We need the member that carries a life-size decoy deer on its left hind leg and pins it to the ground. Foam is poured round it. Measure from the turf: x forward, y left, z up.

The leg's centre runs through (−707, 92, 30) at the sole, (−725, 88, 130), (−714, 72, 321), (−687, 66, 422) at the hock, (−632, 76, 501) and (−531, 92, 606). Half its thickness across y is 11 mm at the sole, 19, 17, 27 and 26 mm at the next four points, and 44 mm at the top. Above that, tie into a foam arch at x = −470, outside y = 112 and near z = 700.

Below the sole it must go at least 100 mm into turf, raked 10° forward going down, parallel to the other three legs. Side wind bends it by 15 N m at the turf. It lives in wet soil; 100 a year.

One round steel bar can be both leg core and ground spike, with no joint at the sole. I take 10 mm S355. Its section modulus is π × 10³ / 32 = 98 mm³, so 15 N m gives 153 MPa against a yield of 355 MPa. In the shank, where the leg is about 34 mm thick, that still leaves foam on both sides.

Two bends follow the leg, about 16° at the fetlock and 37° at the hock, both at a 60 mm radius so one bending former does. The top ends at (−462, 120, 705), just through the arch. The lower end goes 120 mm into the turf at the 10° rake. Both ends have a 4 mm chamfer, which leaves a blunt 2 mm point to enter the soil. Zinc plating, at about 10 µm, could be gone from the spike after a year or two in wet soil, so the bar is hot-dip galvanised after bending, to about 85 µm.

The part in FreeCAD (millimetres):

```python
"""Hind bar left."""

import math
import FreeCAD as App
import Part
from FreeCAD import Vector

SPIKE = 120
BAR_D = 10
BAR_BEND_R = 60
BAR_POINT = 4
SPIKE_RAKE = 10
BARS = {
    "hind right": [(-641, -91, 140), (-650, -66, 440), (-452, -119, 706)],
    "hind left": [(-726, 91, 135), (-702, 66, 410), (-462, 120, 705)],
    "fore right": [(172, -77, 135), (158, -85, 340), (125, -104, 600), (190, -124, 740)],
    "fore left": [(80, 65, 70), (88, 76, 320), (105, 104, 600), (190, 124, 740)],
}


def on_spike(leg, z):
    x, y, fetlock = BARS[leg][0]
    return (x + (fetlock - z) * math.tan(math.radians(SPIKE_RAKE)), y, z)


def bar_path(leg):
    return [on_spike(leg, -SPIKE), *BARS[leg]]


def fillet_polyline(points, radius):
    edges = []
    start = points[0]
    for before, corner, after in zip(points, points[1:], points[2:]):
        u = (before - corner).normalize()
        v = (after - corner).normalize()
        half = u.getAngle(v) / 2
        setback = radius / math.tan(half)
        middle = corner + (u + v).normalize() * (radius / math.sin(half) - radius)
        arc_start = corner + u * setback
        arc_end = corner + v * setback
        edges.append(Part.LineSegment(start, arc_start).toShape())
        edges.append(Part.Arc(arc_start, middle, arc_end).toShape())
        start = arc_end
    edges.append(Part.LineSegment(start, points[-1]).toShape())
    return Part.Wire(edges)


leg = "hind left"
points = [Vector(*p) for p in bar_path(leg)]
d = BAR_D
radius = BAR_BEND_R
point = BAR_POINT

path = fillet_polyline(points, radius)
profile = Part.Wire([Part.Circle(points[0], points[1] - points[0], d / 2).toShape()])
bent = path.makePipeShell([profile], True, False)

ends = [
    e
    for e in bent.Edges
    if isinstance(e.Curve, Part.Circle)
    and min((e.CenterOfMass - p).Length for p in (points[0], points[-1])) < 0.01
]
bent = bent.makeChamfer(point, ends)

result = bent
Part.show(result)
```
